- Turns the steering horn of a servo and its position sensor. Heights are from the gear's underside.
- Driven at 2.7 : 1 by a glass-filled nylon pinion: 10 teeth, module 0.6, 25 degrees, shift -0.15, tips 7.14 mm, height 0 to 5.3, centres 11.1 mm, toward -Y. The pinion's own wheel, 14.7 mm across, turns at height 5.3 to 8.5 and comes within 3.75 mm of this gear's axis.
- Lower bearing: 6 x 10 x 2.5 mm, height 0 to 2.5, on a fixed stub. Upper bearing, same size: 8.8 to 11.3, in the cover. A 6 x 1 mm O-ring lies at 12.0.
- Sensor shaft from below: 3.5 mm, flats 2.0 mm apart from 2.3 up, facing X at mid-travel, tip at 6.3; no play allowed.
- Horn: 25-tooth spline, 5.9 mm across, 13.3 to 17.3; 2.6 mm self-tapping screw.
- Stops in the cover: faces 110 degrees either side of centre, which is +Y, from radius 5.4, above height 5.6; turn 95 degrees each way.
- Room elsewhere: radius 8.85.
- 0.6 N m, 30 N sideways at the horn; -20 to 60 C.
- 200,000 a year.

Wheel, lug, shaft and spline are one acetal moulding, so no joint has to carry the 0.6 N m. At the spline's root, 5.3 mm across with a 2.2 mm screw hole, that torque gives about 21 MPa.

The 27-tooth wheel is 17.3 mm over its tips and 5 mm wide. Shifted outward by 0.15, its teeth gain thickness against the stronger pinion. The lower bearing sits inside the wheel, under 2.3 mm of rim, held by a ring 0.04 mm tight so that the gear stays round. The upper bearing slides onto a 5.98 mm journal. Below it the hub is kept to 7.0 mm at its foot, which clears the pinion's wheel by about 0.25 mm.

Stop faces at 110 degrees and a turn of 95 leave 15 degrees each side, hence a lug 30 degrees wide, reaching to radius 7.2.

The sensor's socket is 2.1 mm wide and slides on easily. Near its end four small ribs narrow it to 1.9 mm and take out the play. The spline tapers slightly so that it leaves the mould.

The part in CadQuery (millimetres):

```python
"""Output gear.  Origin: underside."""

import math
import cadquery as cq

DRAFT = 0.5
LEAD_IN = 0.3
OUTPUT_CENTRES = 11.1
# Teeth: count, shift, tip_d
# Mesh: module, pressure_angle, centres, backlash, pinion, wheel
MESH_4 = (0.6, 25, OUTPUT_CENTRES, 0.06, (10, -0.15, 7.14), (27, 0.15, 17.3))  # the nylon pinion to this gear
TIP_CLEARANCE = 0.25  # in modules
BEARING_BORE = 6.0
BEARING_D = 10.0
BEARING_W = 2.5
OUTER_RING_BORE = 8.8
SEAT_PLAY, JOURNAL_PLAY, BEARING_FLOAT, RELIEF = 0.06, 0.02, 0.2, 0.2
SEAT_PRESS, CRUSH_RING_W = 0.04, 1.2  # a light press on a seat's ring, which leaves the thin bearing its running play
CRUSH, CRUSH_RIB_R, CRUSH_RIB_L = 0.1, 0.3, 1.3  # interference of the socket's crush ribs
OUTPUT_Z, OUTPUT_FACE, OUTPUT_HUB_D, UPPER_BEARING_Z = 27.0, 5.0, 6.8, 35.8
SPLINE_TEETH, SPLINE_D, SPLINE_ROOT, SPLINE_Z, SPLINE_TOP = 25, 5.9, 5.35, 40.3, 44.3  # 25T servo spline
SPLINE_TAPER = 0.012  # larger at its foot and smaller at its top by this share, for the draft
HORN_PILOT, HORN_DEPTH = 2.2, 9.0  # for a 2.6 horn screw
LUG_ANGLE, LUG_R, LUG_H = 30, 7.2, 3.3
POT_SHAFT_D = 3.5
POT_FLATS = 2.0
POT_TOP = 33.3


def level(z):
    """The horizontal workplane at height z."""
    return cq.Workplane("XY", origin=(0, 0, z))


def sector(plane, inner, outer, middle, angle):
    """Part of a ring about the origin."""
    start, mid, end = (math.radians(middle + side * angle / 2) for side in (-1, 0, 1))
    return (
        plane.moveTo(*polar(inner, start))
        .lineTo(*polar(outer, start))
        .threePointArc(polar(outer, mid), polar(outer, end))
        .lineTo(*polar(inner, end))
        .threePointArc(polar(inner, mid), polar(inner, start))
        .close()
    )


def revolved(points):
    """A half section (radius, height), revolved about Z."""
    return cq.Workplane("XZ").polyline(points).close().revolve(360, (0, 0), (0, 1))


def crush_ring(shoulder):
    """The raised ring next to the shoulder of a bearing's seat, with its ramp."""
    crest, foot, end = (BEARING_D - SEAT_PRESS) / 2, BEARING_D / 2 + CRUSH, shoulder - CRUSH_RING_W
    return revolved([(foot, shoulder), (crest, shoulder), (crest, end), (foot, end - 2 * LEAD_IN)])


def polar(radius, angle):
    return radius * math.cos(angle), radius * math.sin(angle)


def wheel_teeth(mesh, toward):
    """The outline of a mesh's wheel with full round roots, with a gap toward its pinion."""
    module, pressure_angle, centres, backlash, pinion, wheel = mesh
    count, shift, tip_d = wheel
    pinion_tip_d = pinion[2]
    pressure = math.radians(pressure_angle)
    base_r = module * count / 2 * math.cos(pressure)
    tip_r, root_r = tip_d / 2, centres - pinion_tip_d / 2 - TIP_CLEARANCE * module
    foot_r = max(base_r, root_r + module / 4)
    thickness = math.pi / 2 + 2 * shift * math.tan(pressure) - backlash / 2 / module
    involute = lambda angle: math.tan(angle) - angle
    half = lambda r: thickness / count + involute(pressure) - involute(math.acos(base_r / r))
    flank, step = [foot_r + (tip_r - foot_r) * share for share in (0, 0.12, 0.35, 0.65, 1)], 2 * math.pi / count
    # (radius, angle) from the foot of one tooth to the foot of the next
    points = [*[(r, -half(r)) for r in flank], (tip_r, 0), *[(r, half(r)) for r in reversed(flank)], (root_r, step / 2), (foot_r, step - half(foot_r))]
    first = math.radians(toward) + step / 2
    outline = cq.Workplane("XY").moveTo(*polar(foot_r, first - half(foot_r)))
    for k in range(count):
        tooth = [polar(r, first + k * step + angle) for r, angle in points]
        for i in range(1, len(tooth), 2):
            outline = outline.threePointArc(tooth[i], tooth[i + 1])
    return outline.close()


def spline_outline(size):
    """The corners of the 25 serrations, scaled by size for the draft."""
    step = 2 * math.pi / SPLINE_TEETH
    tooth = [(SPLINE_ROOT / 2, -0.42), (SPLINE_D / 2, -0.1), (SPLINE_D / 2, 0.1), (SPLINE_ROOT / 2, 0.42)]
    return [polar(size * r, math.pi / 2 + (k + share) * step) for k in range(SPLINE_TEETH) for r, share in tooth]


shoulder, collar, top = (z - OUTPUT_Z for z in (UPPER_BEARING_Z - BEARING_FLOAT, SPLINE_Z, SPLINE_TOP))
journal_r, seat_r = (BEARING_BORE - JOURNAL_PLAY) / 2, (BEARING_D + SEAT_PLAY) / 2
spline = (
    level(collar)
    .polyline(spline_outline(1 + SPLINE_TAPER))
    .close()
    .workplane(offset=top - collar)
    .polyline(spline_outline(1 - SPLINE_TAPER))
    .close()
    .loft(ruled=True)
    .cut(revolved([(SPLINE_D / 2 + 0.1, top - 0.4), (SPLINE_D / 2 + 0.1, top), (SPLINE_D / 2 - 0.3, top)]))
)
shaft = [(0, OUTPUT_FACE), (OUTPUT_HUB_D / 2 + 0.1, OUTPUT_FACE), (OUTPUT_HUB_D / 2, shoulder), (journal_r, shoulder), (journal_r, collar), (0, collar)]
lug = sector(level(OUTPUT_FACE), journal_r, LUG_R, 90, LUG_ANGLE).extrude(LUG_H, taper=DRAFT)
gear = wheel_teeth(MESH_4, -90).extrude(OUTPUT_FACE).union(revolved(shaft)).union(spline).union(lug)

# Seat of the lower bearing
seat = [(0, 0), (seat_r + LEAD_IN, 0), (seat_r, LEAD_IN), (seat_r, BEARING_W), (OUTER_RING_BORE / 2, BEARING_W), (OUTER_RING_BORE / 2 - RELIEF, BEARING_W + RELIEF), (0, BEARING_W + RELIEF)]
gear = gear.cut(revolved(seat)).union(crush_ring(BEARING_W))

# Socket for the potentiometer's flats: it slides on, and four short ribs at its end take out the play
mouth, ribs, end = BEARING_W + RELIEF, POT_TOP - CRUSH_RIB_L - OUTPUT_Z, POT_TOP + 0.6 - OUTPUT_Z
socket = (
    level(mouth)
    .circle(POT_SHAFT_D / 2 + 0.1)
    .extrude(end - mouth)
    .intersect(level(mouth).rect(POT_FLATS + CRUSH, 2 * POT_SHAFT_D).extrude(end - mouth))
)
rim = cq.selectors.BoxSelector(
    (-POT_SHAFT_D, -POT_SHAFT_D, mouth - 0.1), (POT_SHAFT_D, POT_SHAFT_D, mouth + 0.1), boundingbox=True
)
gear = gear.cut(socket).edges(rim).chamfer(LEAD_IN)
rib = revolved([(0, ribs - 2 * LEAD_IN), (CRUSH_RIB_R / 2, ribs - 2 * LEAD_IN), (CRUSH_RIB_R, ribs), (CRUSH_RIB_R, end), (0, end)]).val()
gear = gear.union(
    cq.Workplane("XY")
    .rarray(POT_FLATS - CRUSH + 2 * CRUSH_RIB_R, POT_SHAFT_D / 2, 2, 2)
    .eachpoint(lambda place: rib.moved(place))
)

# Hole for the horn screw
pilot = [(0, top - HORN_DEPTH), (HORN_PILOT / 2 - 0.1, top - HORN_DEPTH), (HORN_PILOT / 2, top), (0, top)]
lead_in = [(0, top - LEAD_IN - 0.1), (HORN_PILOT / 2 - 0.1, top - LEAD_IN - 0.1), (HORN_PILOT / 2 + LEAD_IN, top), (0, top)]
gear = gear.cut(revolved(pilot)).cut(revolved(lead_in))

result = gear
```
